- Braces three upright 24 kV copper bars against fault forces, inside a gas tank.
- Datum: x from the bars' middle line, y from the tank's front wall.
- Bars: 30 mm wide along x, 10 mm thick, edges R3, centred at y 64, 144 and 224 mm. They are already bolted in; the part can only come from the −x side, with 35 mm of travel.
- Support: underside of a 6 mm steel lug on the wall, with M6 threads at (−109, 52) and (−81, 52). The lug is centred on x −95, 110 mm wide at the wall and 48 mm at y 62.
- A separate keeper goes underneath and closes the open side, on M8 insulating bolts at (4, 104) and (4, 184).
- Load at 50 kA peak: 2×10⁻⁷ × 50,000² / 0.08 = 6,250 N/m; over 0.22 m, 1,380 N a bar along y.
- SF6 with arc products; bars up to 115 °C.
- 2,400 a year.

The part touches three live phases and an earthed lug, so it must insulate and still be strong when warm. It is routed from 8 mm G10 laminate and varnished, since arced gas attacks bare glass fibres.

Three slots open toward +x, so the comb slides sideways over bars that are already bolted. They are 10.4 mm wide, 0.2 mm clear on each side, and 30.2 mm deep, so each takes a bar's whole width.

The tooth behind the last bar is the weakest, 19.8 mm wide. With 1,380 N at 15 mm from its root it sees 21 N m on 8 × 19.8² / 6 = 523 mm³, or 40 MPa, even without the keeper's help. The teeth between phases are 69.6 mm wide, which is also the surface path from bar to bar.

The foot reaches sideways to the lug, because the 62 mm lug straight in front would run into the first bar, whose face is at y 59. This way about 50 mm of surface lies between them.

The model, in build123d:

```python
"""Dropper comb."""

from build123d import *

CLEAR = {3: 3.2, 4: 4.5, 5: 5.5, 6: 6.6, 8: 9}
TANK_Y = (345, 656)
WALL = 3
INSIDE_Y = TANK_Y[0] + WALL
PHASE, MID_Y = 80, 501
PHASE_Y = (MID_Y - PHASE, MID_Y, MID_Y + PHASE)
CONTACT_T = 8
BAR_W = 30
BAR_T = 10
BAR_EDGE = 3
DROPPER_LUG = -95
LUG_HOLES = [(-14, 52), (14, 52)]
COMB_T = 8
COMB_START = 36
DROPPER_SLOTS = [y - CONTACT_T / 2 - BAR_T / 2 - INSIDE_Y for y in PHASE_Y]
COMB_END, COMB_BOLTS = DROPPER_SLOTS[-1] + 25, [(4, y + PHASE / 2) for y in DROPPER_SLOTS[:2]]
CUT = Mode.SUBTRACT


def shifted(points, by):
    return [(p[0] + by[0], p[1] + by[1]) for p in points]


def outline(points, radius=0):
    """A polygon with rounded corners; a point's third number is its own radius."""
    with BuildSketch() as sketch:
        Polygon(*[p[:2] for p in points], align=None)
        for p in points:
            if r := (p[2] if len(p) > 2 else radius):
                fillet(sketch.vertices().sort_by_distance((*p[:2], 0))[0], r)
    return sketch.sketch


def windows(points, wide, high, radius=0):
    with BuildSketch() as sketch:
        with Locations(*points):
            RectangleRounded(wide, high, radius) if radius else Rectangle(wide, high)
    return sketch.sketch


def discs(points, d):
    with BuildSketch() as sketch:
        with Locations(*points):
            Circle(d / 2)
    return sketch.sketch


def pad(sketch, amount, plane=Plane.XY, taper=0, mode=Mode.ADD):
    extrude(plane * sketch, abs(amount), dir=plane.z_dir * (1 if amount > 0 else -1), taper=taper, mode=mode)


def pocket(sketch, amount, plane=Plane.XY, taper=0):
    pad(sketch, amount, plane, taper, CUT)


def drill(points, d, amount, plane=Plane.XY):
    pocket(discs(points, d), amount, plane)


def dropper_slots(side):
    """The slots open toward the side."""
    pocket(windows([(side * BAR_W / 2, y) for y in DROPPER_SLOTS], 2 * BAR_W + 0.4, BAR_T + 0.4, BAR_EDGE + 0.3), COMB_T)
    drill(COMB_BOLTS, 8.4, COMB_T)


with BuildPart() as comb:
    pad(outline([(DROPPER_LUG - 26, COMB_START), (BAR_W / 2, COMB_START), (BAR_W / 2, COMB_END), (-45, COMB_END), (DROPPER_LUG - 26, 70)], 6), COMB_T)
    dropper_slots(1)
    drill(shifted(LUG_HOLES, (DROPPER_LUG, 0)), CLEAR[6], COMB_T)

result = comb.part
```
